The hood over our sweeping roller is only 1.5 mm steel, 452 mm wide and 209 mm long. Something on top of it must take the pull of the lift and the push of the links. Measure rearward from the axis of the 45 mm suction tube, which stands upright on the hood's centre line, 34 mm behind its front edge.

- Four link pivots: 8 and 148 mm behind the tube, 22 mm above the hood, on faces 82 mm either side of the centre line. Each is a shoulder screw with an M6 thread and a lock nut.
- Two lift lugs, 3 mm thick and 21 mm apart, stand on it 75 mm behind the tube. The lift can pull 450 N if the deck jams.
- Links: up to 375 N lengthwise in all.

The joint round the tube must be airtight. 2,000 a year.

Thin sheet tears at point loads, so I spread them with one 4 mm plate of S235, 164 mm wide and 197 mm long, stitch-welded to the hood. It covers most of the hood's length and joins the lift lugs to all four pivots.

The pivots are ears folded up from the same plate, so laser and brake set their positions and no separate pivot lugs need a welding jig. Each ear is 24 mm wide and stands along the travel, which puts the push in its strong direction. If one pair takes all 375 N, an ear sees 188 N x 22 mm over a section modulus of 384 mm³, or 11 MPa. The holes are 6.1 mm, so the M6 thread passes and the screw's shoulder bears on the ear's outer face.

A hole of 45.3 mm takes the suction tube and leaves a close joint for an airtight weld all round. That weld alone doesn't seal the tube to the hood: the tube's end only stands on the rim of the hood's 42 mm hole, and air can creep in to it under the plate, between the stitches. So a second weld, by TIG, closes that seam all round, from inside the hole while the hood is still open below.

Powder coat follows the welding. At 0.06 to 0.08 mm a side it would narrow the ears' holes to between 5.94 and 5.98 mm, and an M6 thread measures up to 5.97 mm. So plugs keep the powder out of these four holes and off the shoulders' seats round them.

The model, in build123d:

```python
"""Deck saddle, in the machine's coordinates: y runs rearward, the suction tube's axis stands at x = 0, y = -63, and the hood's top lies at z = 96."""

import math
from build123d import *

ADD = Mode.ADD
CUT = Mode.SUBTRACT
SIDES = (1, -1)  # left, right
X = Vector(1, 0, 0)
Z = Vector(0, 0, 1)


def tan(degrees):
    return math.tan(math.radians(degrees))


def polar(r, degrees):
    return r * math.cos(math.radians(degrees)), r * math.sin(math.radians(degrees))


def both(points):
    """The points of the left side, and their images on the right."""
    return [(s * p[0], *p[1:]) for s in SIDES for p in points]


def facing(origin, normal, x_dir=None):
    """A place whose z axis is the normal."""
    normal = Vector(normal).normalized()
    x_dir = Vector(x_dir or ((1, 0, 0) if abs(normal.X) < 0.7 else (0, 1, 0)))
    return Location(Plane(origin, x_dir - normal * x_dir.dot(normal), normal))


def bore(place, d, depth, above=0.0):
    """A hole that runs from a place against its z axis."""
    return Solid.make_cylinder(d / 2, depth + above, Plane(place * Pos(0, 0, -depth)))


def outline(corners):
    """A closed outline through corners (u, v) or (u, v, radius)."""
    edges, ends = [], []
    for before, here, after in zip(corners[-1:] + corners[:-1], corners, corners[1:] + corners[:1]):
        corner = Vector(*here[:2])
        if len(here) > 2 and here[2]:
            back, on = ((Vector(*p[:2]) - corner).normalized() for p in (before, after))
            half = math.radians(back.get_angle(on)) / 2
            start, end = (corner + way * (here[2] / math.tan(half)) for way in (back, on))
            edges.append(Edge.make_three_point_arc(start, corner + (back + on).normalized() * (here[2] / math.sin(half) - here[2]), end))
            ends.append((start, end))
        else:
            ends.append((corner, corner))
    edges += [Edge.make_line(a[1], b[0]) for a, b in zip(ends, ends[1:] + ends[:1]) if (a[1] - b[0]).length > 1e-6]
    face = Face(Wire.combine(edges)[0])
    return face if face.normal_at().Z > 0 else -face


def rounded(u, v, r):
    """The corners of a rounded rectangle between two limits on each axis."""
    return [(u[0], v[0], r), (u[1], v[0], r), (u[1], v[1], r), (u[0], v[1], r)]


PLATE = 4
HOSE_Y, PIPE_D = -63, 45


def sheet(plane, corners, t, mode=ADD):
    """Adds a flat to the piece in hand."""
    extrude(plane * outline(corners), amount=t, mode=mode)


def flange(start, end, back, out, length, t, corner=4):
    """Folds a flange, with its reliefs, onto the sheet in hand. start and end lie on the fold's outer corner; back runs from there into the sheet, out along the flange."""
    start, end, out = Vector(start), Vector(end), out.normalized()
    inward, width, angle = (out - back * out.dot(back)).normalized(), (end - start).length, back.get_angle(out)
    if back.cross(inward).dot(end - start) < 0:
        start = end
    section, setback = Plane(start, back, back.cross(inward)), 2 * t / tan(angle / 2)
    sheet(Plane(start + inward * (t + 0.1), back, -inward), [(-t, -t), (setback + t / 2, -t, 0.45 * t), (setback + t / 2, width + t, 0.45 * t), (-t, width + t)], t + 0.2, CUT)
    tangent, normal = Vector(*polar(setback, angle)), Vector(*polar(t, angle - 90))
    sheet(section, [(setback + t, 0), (setback + t, t), (setback / 2, t, t), tuple(tangent + normal)[:2], tuple(tangent)[:2], (0, 0, 2 * t)], width)
    sheet(Plane(start, out, out.cross(section.z_dir)), [(setback, 0), (length, 0, corner), (length, width, corner), (setback, width)], t)


def drill(places, d, depth=10):
    """Holes for screws in the piece in hand; at the screw's own size they are tapped."""
    add([bore(place, d, depth, 0.5) for place in places], mode=CUT)


def from_side(points, way=1):
    """Screws that go in across the machine, from outside, or with way = -1 from inside."""
    return [facing(p, X * math.copysign(1, way * p[0])) for p in points]


DECK_Y = (-97, 112)
DECK_TOP = 96
LINK = 110
PIVOT_Y = (-160, -20)
PIVOT_Z = 150
EAR_Z = 118
EAR_X = 82
LINK_RUN = math.sqrt(LINK**2 - (PIVOT_Z - EAR_Z) ** 2)
EAR_SCREWS = from_side(both([(EAR_X, y + LINK_RUN, EAR_Z) for y in PIVOT_Y]))

with BuildPart() as saddle:
    sheet(Plane.XY.offset(DECK_TOP), rounded((-EAR_X, EAR_X), (DECK_Y[0] + 6, DECK_Y[1] - 6), 3), PLATE)
    for screw in EAR_SCREWS:
        x, y, _ = screw.position
        flange((x, y - 12, DECK_TOP), (x, y + 12, DECK_TOP), X * (-x / EAR_X), Z, EAR_Z + 11 - DECK_TOP, PLATE, 10)
    drill(EAR_SCREWS, 6.1)  # plugs keep the powder coat out of these and off the shoulders' seats
    # the tube is welded all round twice: to this plate from above, and by TIG to the rim of the hood's hole from below
    drill([Pos(0, HOSE_Y, DECK_TOP + PLATE)], PIPE_D + 0.3)

result = saddle.part
```
